- Two nested closing springs of a 12 kV switch work inside a steel sleeve. This part closes the sleeve's open end and is the seat on which both springs push.
- Sleeve: 55 mm outside, 51 mm inside. From its open end an M52 x 1 thread runs 8 mm deep.
- The springs' seat must lie 7 mm inside the open end. Another part's face waits 1.9 mm outside that end.
- Springs: 49 mm outside and 39 inside; 36.5 outside and 28.1 inside. They can only be put in through this end. Free, they are 190 and 171 mm long; at rest in the sleeve both are squeezed to 115. Each has a rate of 7.5 N/mm.
- A fixed screw with a 14 mm shank runs through the middle. The sleeve slides 40 mm along it and must not rub. A plate on the screw's inner end carries the springs' other ends. Outside the sleeve the screw has an M10 thread, from 12 to 68 mm beyond the open end; the part that holds it there is fitted after this one.
- The springs push outward with up to 1,580 N.
- Assembly is by hand, with simple tools.
- 2,000 a year, for a dry room.

The springs go in through the end that this part closes, so it has to be fitted after them. It is therefore a threaded disc, turned from S235 bar and secured with thread locker.

- **Thickness 7 mm:** its inner face seats the springs at the required depth while its outer face is flush with the sleeve. Nothing projects into the 1.9 mm gap.
- **Thread M52 x 1:** the fine pitch suits the thin sleeve and gives six full turns. Taking half the thread's cylinder as metal, 1,580 / (π x 52 x 3.5) = 3 MPa in shear, so mild steel will do.
- **Bore 15 mm:** it clears the 14 mm shank by 0.5 mm all round.
- **Two 4 mm holes, 24 mm apart:** a pin spanner turns the floor home by them. They lie just inside the smaller spring's 28.1 mm. That spring has 2.25 mm of play to each side and may shift over a hole, but its 4.2 mm wire can't drop into one of 4 mm.
- **Fitting:** at rest the springs push with 7.5 x (75 + 56) = 980 N, too much to hold by hand while the thread catches. So a nut on the screw's M10 thread, over a tube 12 mm long, 11 inside and 19 outside, first draws floor and springs together; it catches after a push of some 190 N by hand. The pin spanner must be a tubular one that passes over the nut. Nut and tube come off only when the floor is flush, and go back on before it is ever unscrewed, or the springs throw it out.

The model, in build123d:

```python
"""Sleeve floor. The springs' seat lies on z = 0, the sleeve's open end at z = 7."""

from functools import cache
from math import radians, sin, tan
from build123d import *

FLOOR_D = 52
FLOOR_T = 7
SCREW_SHANK = 14
SPANNER_HOLE = 4


def outline(*corners):
    """A face through corners (u, v), or (u, v, radius) where they are rounded."""
    points, runs = [Vector(c[0], c[1]) for c in corners], []
    for k, (here, corner) in enumerate(zip(points, corners)):
        r = corner[2] if len(corner) > 2 else 0
        a, b = (points[k - 1] - here).normalized(), (points[(k + 1) % len(points)] - here).normalized()
        half = radians(a.get_angle(b)) / 2
        runs.append((here + a * (r / tan(half)), here + (a + b).normalized() * (r / sin(half) - r), here + b * (r / tan(half))) if r else (here,))
    with BuildSketch() as sketch:
        with BuildLine():
            for run, then in zip(runs, runs[1:] + runs[:1]):
                if len(run) == 3:
                    ThreePointArc(*run)
                if (then[0] - run[-1]).length > 1e-6:
                    Line(run[-1], then[0])
        make_face()
    return sketch.sketch


def both_sides(*half):
    """A path or outline from its right half."""
    return [(-p[0], *p[1:]) for p in half[::-1]] + list(half)


def turned(start, *steps, bore=0, lead=0.5, mouth=0):
    """The half section of a round piece along z: from start, each step is (diameter, up to) and may end in a radius. Both ends are chamfered by lead, the bore by mouth."""
    rim, z = [], start
    for d, to, *radius in steps:
        rim, z = rim + [(d / 2, z), (d / 2, to, *radius)], to
    if lead:
        first, last = rim[0][0], rim[-1][0]
        rim = [(first - lead, start), (first, start + lead), *rim[1:-1], (last, z - lead), (last - lead, z)]
    hole = ((bore / 2 + mouth, z), (bore / 2, z - mouth), (bore / 2, start + mouth), (bore / 2 + mouth, start)) if mouth else ((bore / 2, z), (bore / 2, start))
    return Plane.XZ * outline(*rim, *hole)


def drill(d, *places, plane=Plane.XY, depth=2000):
    """Holes square to a plane, reaching half of depth to each side of it."""
    with Locations(plane), Locations(*places):
        Cylinder(d / 2, depth, mode=Mode.SUBTRACT)


@cache
def make_sleeve_floor():
    with BuildPart() as floor:
        revolve(turned(0, (FLOOR_D, FLOOR_T), bore=SCREW_SHANK + 1), Axis.Z)
        drill(SPANNER_HOLE, *both_sides((12, 0)))
    return floor.part


result = make_sleeve_floor()
```
